A rocker switch on the front of a rack unit must not be knocked off by a knee or a case, yet a fingertip has to reach both ends of the rocker. Datum: the panel's face, midway between two 2.6 mm holes that are 26 mm apart on a level line and can be reached from behind. The switch is centred 2 mm above the datum. Its bezel is 15 mm wide, 31 high and 2.5 proud; the rocker's tips, 6 to 9 mm above and below its centre, swing out to 6.7 mm. Nothing may stand more than 20 mm in front of the panel. The part must take 150 N, pushed straight in or downward, without bending for good. One is needed per unit, 20,000 a year.

A loop across the middle of the switch leaves both rocker ends open, so I bend one from 3.8 mm S355 rod and powder coat it. The bar's inner side is 12.1 mm out, 5.4 mm beyond the rocker's tips, and its front at 15.9 mm stays within the limit. The inside bend radius is 4.5 mm, more than the rod's own thickness.

The ends are upset to feet of 6 mm, which spread the load on the panel and leave 2.5 mm to the bezel on each side. They are drilled and tapped M2, 5.4 mm deep, for screws from behind. Threads and soles stay free of paint for the earth bond.

The weakest section is the drilled leg just above the foot. With 150 N downward it sees 150 N x 12.8 mm / 2 / 5.0 mm³ = 190 MPa, against a yield of 355 MPa.

CAD program (FreeCAD, mm):

```python
"""Guard."""

import math

import FreeCAD as App
import Part
from FreeCAD import Vector

GUARD_D = 3.8
GUARD_SPAN = 26
GUARD_OUT = 14
GUARD_R = 6.4
FOOT_D, FOOT_H = 6, 1.2  # the rod's upset ends
M2 = 2
M2_CORE = 1.6
GUARD_TAP = 5.4
GUARD_DRILL = 6.6

x = GUARD_SPAN / 2
ends = [Vector(-x, 0, 0), Vector(x, 0, 0)]

bend_x = x - GUARD_R
bend_z = GUARD_OUT - GUARD_R
mid = GUARD_R * math.sqrt(0.5)

path = Part.Wire([
    Part.LineSegment(Vector(-x, 0, 0), Vector(-x, 0, bend_z)).toShape(),
    Part.Arc(
        Vector(-x, 0, bend_z),
        Vector(-bend_x - mid, 0, bend_z + mid),
        Vector(-bend_x, 0, GUARD_OUT),
    ).toShape(),
    Part.LineSegment(Vector(-bend_x, 0, GUARD_OUT), Vector(bend_x, 0, GUARD_OUT)).toShape(),
    Part.Arc(
        Vector(bend_x, 0, GUARD_OUT),
        Vector(bend_x + mid, 0, bend_z + mid),
        Vector(x, 0, bend_z),
    ).toShape(),
    Part.LineSegment(Vector(x, 0, bend_z), Vector(x, 0, 0)).toShape(),
])
profile = Part.Wire([Part.makeCircle(GUARD_D / 2, ends[0])])
guard = path.makePipeShell([profile], True, False, 1)

feet = [Part.makeCylinder(FOOT_D / 2, FOOT_H, p) for p in ends]
taps = [Part.makeCylinder(M2 / 2, GUARD_TAP, p) for p in ends]
drills = [Part.makeCylinder(M2_CORE / 2, GUARD_DRILL, p) for p in ends]

result = guard.multiFuse(feet).removeSplitter()
for tool in taps + drills:
    result = result.cut(tool)

Part.show(result)
```
